Through two hatches in its 2 mm steel cover, a crew reaches the battery breakers of a robot. Each hatch is a flat sheet of 164 × 86 × 2 mm that must lie flush in an opening of 166 × 88 mm, and needs something behind it to rest on and be held by. From the opening's middle, M4 × 6 screws come through the hatch 67 mm to each side and 36 mm up. A cam lock sits 20 mm up; its cam reaches to 44 mm up and grips 6 mm behind the cover's outer face. A hand has to pass. Against the cover's inside runs a 4 mm rail of the hull, its top edge 52 mm below the opening's middle. Rain and spray run over the part wanted here, and 120 of it are needed a year.

A flush hatch needs a ledge behind the cover, so this is a flat ring welded to the cover's inside. It measures 180 × 102 mm outside, which laps the cover by 7 mm all round. Its lower edge ends only 1 mm above the rail, where a weld bead would keep the cover from seating, so it is welded along its top and ends only. The 152 × 74 mm opening leaves a 6 mm ledge under the hatch and room for a hand.

The thickness follows from the lock: 6 mm less the cover's 2 mm gives 4 mm, and the cam then grips 7 mm behind the ring. It also gives the M4 screws 4 mm of thread.

Both screws would land on the opening's upper edge, mostly off the narrow ledge. There I add round lobes of 8 mm radius, each with a tapped hole in its middle. The ring is laser-cut from S235, so it welds to the cover, and is powder-coated with it. The laser would leave the edges of the opening and the lobes square and sharp where a hand passes, so they get a 0.4 mm chamfer on both faces. Of the ledge's 6 mm that leaves 5.6 mm flat under the hatch, and of the cam's 7 mm grip 6.6 mm.

The part in CadQuery (millimetres):

```python
"""Hatch frame. The origin is the opening's middle, on the cover's inner face; y is up the cover, z points outward."""

import cadquery as cq

SIDES = (1, -1)  # right, left, seen from outside
HATCH_W = 164
HATCH_H = 86
HATCH_SCREW = (67, 36)
HATCH_FRAME_T = 4
EDGE_BREAK = 0.4  # on the edges that a hand passes
HATCH_SCREWS = [(side * HATCH_SCREW[0], HATCH_SCREW[1]) for side in SIDES]

# Ring and lobes get their chamfers before they are joined, as one chamfer can't follow the sharp corners between them
lobes = (
    cq.Workplane("XY")
    .pushPoints(HATCH_SCREWS)
    .circle(8)
    .extrude(-HATCH_FRAME_T)
    .edges("%CIRCLE")
    .chamfer(EDGE_BREAK)
)

opening = (
    cq.Workplane("XY")
    .rect(HATCH_W - 12, HATCH_H - 12)
    .extrude(-HATCH_FRAME_T)
    .edges("|Z")
    .fillet(5)
)
opening_edges = cq.selectors.BoxSelector(
    (-HATCH_W / 2, -HATCH_H / 2, -HATCH_FRAME_T - 1),
    (HATCH_W / 2, HATCH_H / 2, 1),
    boundingbox=True,
)

result = (
    cq.Workplane("XY")
    .rect(HATCH_W + 16, HATCH_H + 16)
    .extrude(-HATCH_FRAME_T)
    .edges("|Z")
    .fillet(10)
    .cut(opening)
    .faces("|Z")
    .edges(opening_edges)
    .chamfer(EDGE_BREAK)
    .union(lobes)
    .pushPoints(HATCH_SCREWS)
    .hole(4)
)
```
